The fixed foot of a robot arm, 20 a year, holds the first joint's drive and passes its load to a flat plate. Heights are from that plate. The plate has eight M10 threads on a 266 mm circle, starting at 22.5°, and two 8 mm dowels on the same circle at 0° and 180° that stand up 10 mm. The drive hangs from a 190 mm flange whose underside lies at 121 mm. It is centred by a 136 mm pilot and held by M6 screws on a 180 mm circle, at 16 of 18 equal places (10° and 190° stay free). Below the flange the drive reaches down to about 12 mm. The turning link above is 224 mm across and starts at 205 mm. A cable socket with an M20 x 1.5 thread and a flat 32 mm shoulder enters at 72 mm height and -135°. The worst tilting moment is 850 N m.

This is a hollow drum with a wide foot. Turned from solid it would start as a 36 kg billet, so at 20 a year I sand-cast it in A356 and machine only the faces that matter, with 2.5 mm of stock on all but the spot faces and the cable socket's flat, which are cut into the cast shape. Cast to its finished height, the part would have nothing to mill under the foot and on the top rim, so the casting is 2.5 mm longer at each end, 209 mm in all.

The wall is 6 to 7.7 mm, and 5.2 mm at the lower edge of the cable socket's flat. Below the drive's ring, where it carries the 850 N m, it is elsewhere at least 7 mm and sees about 3 MPa. Beside the socket's hole, which triples the stress in the thinner wall, that stays under 15 MPa, so casting sets its thickness, not strength. Outside, it tapers from 230 mm above the foot to 224 mm at the top, which lines up with the next link and stops 1 mm short of it.

Inside, a 17 mm thick ring carries the drive, bored 136 mm and tapped for the 16 screws. The foot is 290 mm across and 18 mm thick, with 20 mm spot faces that cut into the fillet for the screw heads. One dowel gets a reamed hole and the other a radial slot of 10 x 8.04 mm, so the second only sets the angle and the pair can't bind.

The cable socket sits on a 34 mm flat, milled 1.7 mm into the wall round the thread, 112.5 mm from the drum's axis. On the round, tapered wall its 32 mm shoulder would touch only at its lowest point and stand 1.4 mm clear at both sides, so it could neither seal nor sit firmly. The flat leaves 5.6 mm of wall for the thread.

CAD program (build123d, mm):

```python
"""Base."""

import math
from dataclasses import dataclass
from functools import cache
from typing import NamedTuple
from build123d import *

TO_X = Rot(0, 90, 0)
FLIP = Rot(180, 0, 0)
HERE = Location()
PITCH = {2.5: 0.45, 3: 0.5, 4: 0.7, 5: 0.8, 6: 1, 8: 1.25, 10: 1.5, 12: 1.75, 16: 2, 20: 1.5}
TAP_DRILL = {2.5: 2.05, 3: 2.5, 4: 3.3, 5: 4.2, 6: 5, 8: 6.8, 10: 8.5, 12: 10.2, 16: 14, 20: 18.5}
CLEARANCE = {2.5: 2.9, 3: 3.4, 4: 4.5, 5: 5.5, 6: 6.6, 8: 9, 10: 11, 12: 13.5, 16: 17.5}
DRILL_POINT = 0.3               # height of a 118 degree point, in diameters


def corners(points):
    """A closed outline as (start, end, signed radius) runs. A point is (u, v), (u, v, fillet radius) or (u, v, -chamfer)."""
    ends = []
    for before, point, after in zip(points[-1:] + points[:-1], points, points[1:] + points[:1]):
        corner, size = Vector(point[:2]), point[2] if len(point) > 2 else 0
        back, on = (Vector(before[:2]) - corner).normalized(), (Vector(after[:2]) - corner).normalized()
        reach = size / math.tan(math.radians(back.get_angle(on)) / 2) if size > 0 else -size
        ends.append((corner + back * reach, corner + on * reach, math.copysign(size, on.cross(back).Z) if size > 0 else 0))
    runs = [run for this, following in zip(ends, ends[1:] + ends[:1]) for run in (this, (this[1], following[0], 0))]
    return [((a.X, a.Y), (b.X, b.Y), radius) for a, b, radius in runs if (a - b).length > 1e-6]


def outline(points, plane=Plane.XY):
    """The sketch inside a closed outline."""
    with BuildSketch(plane) as sketch:
        with BuildLine():
            for start, end, radius in corners(list(points)):
                if radius:
                    RadiusArc(start, end, -radius)
                else:
                    Line(start, end)
        make_face()
    return sketch.sketch


def spin(profile, frame=HERE, mode=Mode.ADD, arc=360):
    """Revolves a (radius, height) profile about the frame's z."""
    return revolve(outline(profile, Plane(frame * Plane.XZ.location)), Axis(frame.position, Plane(frame).z_dir), arc, mode=mode)


def ring(bore, outside, z0, z1, edge=0.0):
    """The profile of a plain ring, with its edges broken."""
    return [(bore / 2, z0, -edge if bore else 0), (outside / 2, z0, -edge), (outside / 2, z1, -edge), (bore / 2, z1, -edge if bore else 0)]


def circle_of(count, diameter, z=0, start=0):
    """Frames on a bolt circle."""
    return [Rot(0, 0, start + 360 * k / count) * Pos(diameter / 2, 0, z) for k in range(count)]


def round_rim(count, diameter, z, start=0):
    """Frames on a rim, each with its z pointing outward."""
    return [at * TO_X for at in circle_of(count, diameter, z, start)]


class Drilled(NamedTuple):
    """A drilled hole that enters at the frame's origin and runs against its z."""
    at: Location
    d: float
    depth: float
    tap: float = 0
    thread: float = 0
    sink: float = 0
    ream: float = 0


def plain(places, d, depth):
    return [Drilled(at, d, depth) for at in places]


def clear(places, m, depth):
    return plain(places, CLEARANCE[m], depth)


def tapped(places, m, thread):
    return [Drilled(at, TAP_DRILL[m], thread + 3 * PITCH[m], m, thread) for at in places]


def tapped_through(places, m, wall):
    return tapped(places, m, wall + 2 * PITCH[m] + 0.2)


def reamed(places, d, depth):
    return [Drilled(at, d - 0.2, depth + 1, ream=d) for at in places]


def drill(holes):
    """Cuts the holes from the part that is being built."""
    tools = []
    for hole in holes:
        r = hole.d / 2
        if hole.tap:
            side = [(hole.tap / 2, 0.01), (hole.tap / 2, -hole.thread), (r, -hole.thread)]
        elif hole.ream:
            side = [(hole.ream / 2, 0.01), (hole.ream / 2, 0.3 - hole.depth), (r, 0.3 - hole.depth)]
        elif hole.sink:
            side = [(hole.sink / 2 + 0.3, 0.3), (r, r - hole.sink / 2)]
        else:
            side = [(r, 0.01)]
        profile = [(0, side[0][1]), *side, (r, -hole.depth), (0, -hole.depth - DRILL_POINT * hole.d)]
        tools.append(Solid.revolve(Face(Wire.make_polygon([(u, 0, v) for u, v in profile])), 360, Axis.Z).moved(hole.at))
    add(tools, mode=Mode.SUBTRACT)


@dataclass(eq=False)
class Board:
    """A round drive board: outline, posts, and the circles of its encoder tracks and sockets."""
    name: str
    outside: float
    hole: float
    post_circle: float
    track_split: float          # between the output ring and the rotor ring
    track_outside: float
    socket_circle: float
    core_d: float               # of the two 48 V cores that leave the board
    lead_d: float               # the motor's three leads together
    lead_pitch: float           # of the holes that they are soldered into
    lead_hole: float
    bridge: float               # angle of the heat block under the transistors
    sink_r: float               # from this radius outward the board's underside is bare there
    sink_w: float


LARGE_BOARD = Board("Main drive board", 102, 46, 80, 56, 68, 86, 5, 6.4, 7.2, 3, -45, 43, 40)
BOARD_POST = 12
POST_START = 30                 # angle of the first post
LINK_GAP, BAND_THICKNESS, PILOT_HEIGHT = 1, 1.5, 3
LEAD_HOLE = 8
SPOKES = 6
SEAT_GRIP = 0.02


@dataclass(eq=False)
class Module:
    """One size of joint: strain-wave unit, frameless motor, brake, encoders and torque sensor."""
    size: int
    ratio: int
    rated: float
    peak: float
    watts: int
    holding: float              # N m of the brake: half as much again as the load at full reach, and through the gear less than its peak
    tilting: int                # N m that the output bearing allows
    # reducer
    flange_d: float
    case_d: float
    pilot_d: float
    length: float
    spline_h: float
    flex_d: float
    ring_d: float
    ring_h: float
    bolt_circle: float
    bolt: int
    bolts: int
    bolt_length: int
    keeper_length: int
    out_circle: float
    out_bolt: int
    out_length: int
    # shafts and bearings
    tube_d: float
    tube_bore: float
    journal: float
    bearing: int
    bearing_d: float
    bearing_w: float
    seal_w: float
    tail_bearing: tuple         # between the rotor shaft's tail and the output tube: number, outside, width
    # motor and brake
    stator_d: float
    stator_bore: float
    stator_h: float
    magnet_bore: float
    can_d: float
    foot: float
    end_screw: int
    brake_d: float
    brake_h: float
    # torque sensor, and the links on either side
    link_d: float
    rim_d: float
    rim_h: float
    rim_wall: float
    hub_h: float
    window: float
    spoke: float
    side_screw: int
    side_screws: int
    side_length: int
    seat_h: float
    board: Board
    grams: tuple                # reducer, stator, rotor, brake
    case_h: float = 0           # where the bearing is as wide as the flange, the screws pass through so much of its case

    def __post_init__(self):
        self.z_spline = -self.length
        self.z_seat = self.z_spline - self.foot
        self.z_seal = self.z_spline - PILOT_HEIGHT - 1 - self.seal_w
        self.z_web = self.z_seal - 2 - self.bearing_w
        self.z_stator = self.z_web - 2 - self.stator_h
        self.z_can = self.z_stator - 2 - PILOT_HEIGHT
        self.z_rear_bearing = self.z_can + PILOT_HEIGHT - self.bearing_w
        self.z_plate = self.z_rear_bearing - 2.5
        self.z_brake = self.z_plate - self.brake_h
        self.z_board = self.z_brake - BOARD_POST
        self.z_track = self.z_board + 2.5
        self.shaft_bore = self.tube_d + 2
        self.bearing_seat = self.bearing_d - SEAT_GRIP
        self.cam_bore = self.journal - 2
        self.spigot_d = self.tube_d + 8
        self.tube_seat = self.tube_d + 0.5
        self.z_tail = self.z_track + 4.5
        self.lead_circle = self.stator_d - LEAD_HOLE - 3
        self.window_circle = self.rim_d - 2 * self.rim_wall - self.window - 2
        self.bolt_places = circle_of(self.bolts, self.bolt_circle, self.z_spline + self.spline_h + self.case_h, 180 / self.bolts)
        self.keepers = self.bolt_places[::self.bolts // 2]
        self.mounts = [at for at in self.bolt_places if at not in self.keepers]
        self.out_places = circle_of(8, self.out_circle, start=22.5)
        self.end_circle = (self.can_d + self.stator_d) / 2
        self.end_length = 20 if self.end_screw > 3 else 16
        self.end_places = [at * FLIP for at in circle_of(4, self.end_circle, start=self.board.bridge)]     # the first also holds the heat block
        self.dowel_places = [Rot(0, 0, 22.5) * at for at in self.end_places if self.size == 45]
        self.post_places = [at * FLIP for at in circle_of(3, self.board.post_circle, self.z_brake, POST_START)]
        self.side_places = self.rim_places(self.link_d - 2 * BAND_THICKNESS - 0.8)

    def rim_places(self, d):
        """The rim's screws, one or two to each of the sensor's windows."""
        return [at for aside in ((0,) if self.side_screws == SPOKES else (-9, 9)) for at in round_rim(SPOKES, d, self.rim_h / 2, 180 / SPOKES + aside)]


SIZE_45 = Module(45, 160, 523, 1147, 1200, 5, 1127,  # the hollow-shaft version, with its wide bearing
                 flange_d=190, case_d=168, pilot_d=140, length=72, spline_h=24, flex_d=114, ring_d=154, ring_h=26, bolt_circle=180, bolt=6, bolts=18, bolt_length=90, keeper_length=70,
                 out_circle=82, out_bolt=10, out_length=30, tube_d=45, tube_bore=39, journal=60, bearing=6812, bearing_d=78, bearing_w=10, seal_w=8, tail_bearing=(6709, 55, 6),
                 stator_d=115, stator_bore=80, stator_h=42, magnet_bore=65, can_d=136, foot=12, end_screw=5, brake_d=104, brake_h=22,
                 link_d=224, rim_d=210, rim_h=20, rim_wall=13, hub_h=15, window=30, spoke=22, side_screw=6, side_screws=12, side_length=16, seat_h=17, board=LARGE_BOARD, grams=(7000, 1000, 280, 950), case_h=38)


def level(places, z):
    """The same frames, moved along the module's axis to the height z."""
    return [Pos(0, 0, z - at.position.Z) * at for at in places]


STOCK = 2.5                     # left under the foot, on the top rim, on the drive's seat and in its bore, which are machined
WALL = 6
J1_HEIGHT = 205
J1_IN_BASE = Pos(0, 0, J1_HEIGHT)
LEAD_IN = 1                     # usual size of a lead-in chamfer; this part has none
FOOT_R, FOOT_H, FOOT_CIRCLE, FOOT_BOLTS = 145, 18, 266, 8


class Milled(NamedTuple):
    """A ring that is milled from a casting: from radius r0 to r1, down to the depth under the frame. fit names the wall that is finished, and lead is that wall's chamfer."""
    at: Location
    r0: float
    r1: float
    depth: float
    fit: str = ""
    lead: float = 0


def lead_in(at, r, side, size=LEAD_IN):
    """Chamfers the mouth of a bore (side 1) or the end of a spigot (-1) that lies in the frame's plane."""
    spin([(r + side * (size + 0.5), 0.5), (r - side * 0.5, 0.5), (r - side * 0.5, -size - 0.5)], at, Mode.SUBTRACT)


def seat_cuts(j, at):
    """Face and pilot bore for a module."""
    return [Milled(at, 0, j.flange_d / 2 + 1, -j.z_seat), Milled(at, 0, j.can_d / 2, j.seat_h + 1 - j.z_seat, "bore")]


def seat_holes(j, at):
    return tapped_through([at * place for place in level(j.mounts, j.z_seat)], j.bolt, j.seat_h + 0.8)


def seat_room(j, r, mouth=None):
    """The room round a module as cast, from its mouth to behind the seat; r is the barrel's inside."""
    pilot, top, under = j.can_d / 2 - STOCK, j.z_seat + STOCK, j.z_seat - j.seat_h
    start = [(0, 0), (mouth, 0), (mouth, -8), (r, -30)] if mouth else [(0, 0), (r, 0)]
    return [*start, (r, top + 0.6, 3), (pilot, top), (pilot, under), (r, under - 0.6, 4)]


def finish_casting(skin, room, cuts, holes):
    """Takes the room, the milled faces and the holes from the cast skin, inside the part's builder."""
    add(skin)
    add(room, mode=Mode.SUBTRACT)
    for cut in cuts:
        spin(ring(2 * cut.r0, 2 * cut.r1, -cut.depth, cut.r0 and 50 or 0.5), cut.at, Mode.SUBTRACT)
        if cut.lead:
            lead_in(cut.at, *((cut.r1, 1) if cut.fit == "bore" else (cut.r0, -1)), cut.lead)
    drill(holes)


@cache
def base_skin():
    r = SIZE_45.link_d / 2
    with BuildPart() as skin:
        spin([(0, -STOCK), (FOOT_R, -STOCK), (FOOT_R, FOOT_H, 3), (r + 3, FOOT_H + 4, 22), (r, J1_HEIGHT - LINK_GAP), (r, J1_HEIGHT - LINK_GAP + STOCK), (0, J1_HEIGHT - LINK_GAP + STOCK)])
    return skin.part


@cache
def base_room():
    r = SIZE_45.link_d / 2 - WALL
    with BuildPart() as room:
        spin([(0, STOCK), (r, STOCK), *seat_room(SIZE_45, r)[2:], (r + 2, 30 - J1_HEIGHT), (r + 2, -J1_HEIGHT - STOCK - 1), (0, -J1_HEIGHT - STOCK - 1)], J1_IN_BASE)
    return room.part


FOOT_PLACES = circle_of(FOOT_BOLTS, FOOT_CIRCLE, start=22.5)
FOOT_DOWELS, FOOT_DOWEL_DEPTH = circle_of(2, FOOT_CIRCLE), 11
FOOT_SLOT_AT, FOOT_SLOT = FOOT_DOWELS[1] * FLIP, (10, 8.04)       # one dowel places the foot; the other only clocks it, in a radial slot
BASE_SOCKET = Rot(0, 0, -135) * Pos(SIZE_45.link_d / 2 + 0.5, 0, 72) * TO_X       # in the middle of its flat
SOCKET_FLAT_D = 34              # takes the socket's 32 mm shoulder
BASE_FACES = [Milled(face * Pos(0, 0, STOCK), 0, FOOT_R + 1, STOCK) for face in (FLIP, Pos(0, 0, J1_HEIGHT - LINK_GAP))]       # under the foot, and the top rim
BASE_CUTS = BASE_FACES + seat_cuts(SIZE_45, J1_IN_BASE) + [Milled(BASE_SOCKET * Pos(0, 0, 10), 0, SOCKET_FLAT_D / 2, 10)]
BASE_SPOTS = [Milled(at * Pos(0, 0, 40), 0, 10, 40 - FOOT_H) for at in FOOT_PLACES]
BASE_HOLES = seat_holes(SIZE_45, J1_IN_BASE) + clear([at * FLIP for at in FOOT_PLACES], 10, FOOT_H) + reamed([FOOT_DOWELS[0] * FLIP], 8, FOOT_DOWEL_DEPTH) + tapped_through([BASE_SOCKET], 20, 9)


@cache
def make_base():
    with BuildPart() as base:
        finish_casting(base_skin(), base_room(), BASE_CUTS + BASE_SPOTS, BASE_HOLES)
        with BuildSketch(Plane(FOOT_SLOT_AT)):
            SlotOverall(*FOOT_SLOT)
        extrude(amount=-FOOT_DOWEL_DEPTH, mode=Mode.SUBTRACT)
    return base.part


result = make_base()
```
